We need 40 a year of a robot finger that an owner bends by hand and that then stays put, two in each robot. Each hand holds a 30 g prop.

Measure from the hinge axis, finger hanging. It turns in a palm slot 8.4 mm wide with a round bottom of 3.95 mm radius, on a 2 mm screw. On one side of the slot is a knuckle cheek, 4.2 mm wide and 3.7 mm in radius. On the other is a 1.8 mm web, with the next finger beyond it. Above the axis the slot has a fan-shaped pocket of 4.9 mm radius, from 62 degrees toward the finger's back to 30 degrees the other way. The finger must open 20 degrees and curl 50.

Friction comes from a bought O-ring of 2 mm bore and 1.5 mm cord. Its seat in the hub's end is 0.9 mm deep, and an 8.2 mm hub leaves 0.2 mm in the slot, so the 1.5 mm cord is squeezed to 1.1 mm, or 27 %. The ring sits on the cheek side and presses the hub's flat end against the web.

A tooth on the hub, from 12 degrees toward the back to 10 degrees the other way, leaves exactly 50 and 20 degrees of travel in the pocket. It is as wide as the hub, so a forced finger loads its full width.

The pad is 11.9 mm wide. It extends 3.7 mm past the hub's end, and so 3.5 mm under the knuckle cheek, 0.4 mm clear of it, so the hand looks closed. It tapers to a tip 14.6 mm below the axis.

The other side is flush from hub to pad, and the PLA print lies on that face. The 2.3 mm hinge hole then stands upright and prints round.

The part in CadQuery (millimetres):

```python
"""Finger A."""

import math
import cadquery as cq

CLEAR = 2.3
HUB_R = 3.7
TOOTH_R = 4.7
FINGER_SLOT = (-12.8, 5.8)
FINGER_WEB = 1.8
RING_SEAT_D = 5.6
RING_SEAT = 0.9
RING_GAP = 0.2
FINGER_TOOTH = (-10, 12)
FINGER_SIDE = [(4, -4.1), (4, -7.8), (-2.2, -14.6), (-4.8, -14), (-4, -4.1)]


def sector(radius, start, end):
    """A fan about the origin, in degrees from +z toward +x."""
    spot = lambda a: (radius * math.sin(math.radians(a)), radius * math.cos(math.radians(a)))
    return (
        cq.Workplane("XZ")
        .lineTo(*spot(start))
        .threePointArc(spot((start + end) / 2), spot(end))
        .close()
    )


FINGER_HUB = (FINGER_SLOT[1] - FINGER_SLOT[0] - FINGER_WEB) / 2 - RING_GAP


def digit(side, hub, y0, y1, tooth, ring):
    """A digit on its hinge axis; it hangs down and curls toward -x. The hub is hub wide, the pad runs from y0 to y1; the ring's seat faces ring * y."""
    piece = cq.Workplane("XZ", origin=(0, y1, 0)).polyline(side).close().extrude(y1 - y0)
    knuckle, tip = side[1][1], side[2][1]
    for y, way in ((y0, 1), (y1, -1)):
        if abs(y) > hub / 2 + 0.5:
            corner = [(y, knuckle), (y + way * 2.5, tip - 0.1), (y, tip - 0.1)]
            piece = piece.cut(cq.Workplane("YZ").polyline(corner).close().extrude(6, both=True))

    neck = cq.Workplane("XY", origin=(0, 0, side[0][1])).rect(4, hub).extrude(-side[0][1])
    barrel = cq.Workplane("XZ").circle(HUB_R).extrude(hub / 2, both=True)
    stop = sector(TOOTH_R, *tooth).extrude(hub / 2, both=True)
    bore = cq.Workplane("XZ").circle(CLEAR / 2).extrude(hub, both=True)
    seat = (
        cq.Workplane("XZ", origin=(0, ring * hub / 2, 0))
        .circle(RING_SEAT_D / 2)
        .extrude(ring * RING_SEAT)
    )
    return piece.union(neck).union(barrel).union(stop).cut(bore).cut(seat)


result = digit(FINGER_SIDE, FINGER_HUB, -FINGER_HUB / 2 - 3.7, FINGER_HUB / 2, FINGER_TOOTH, -1)
```
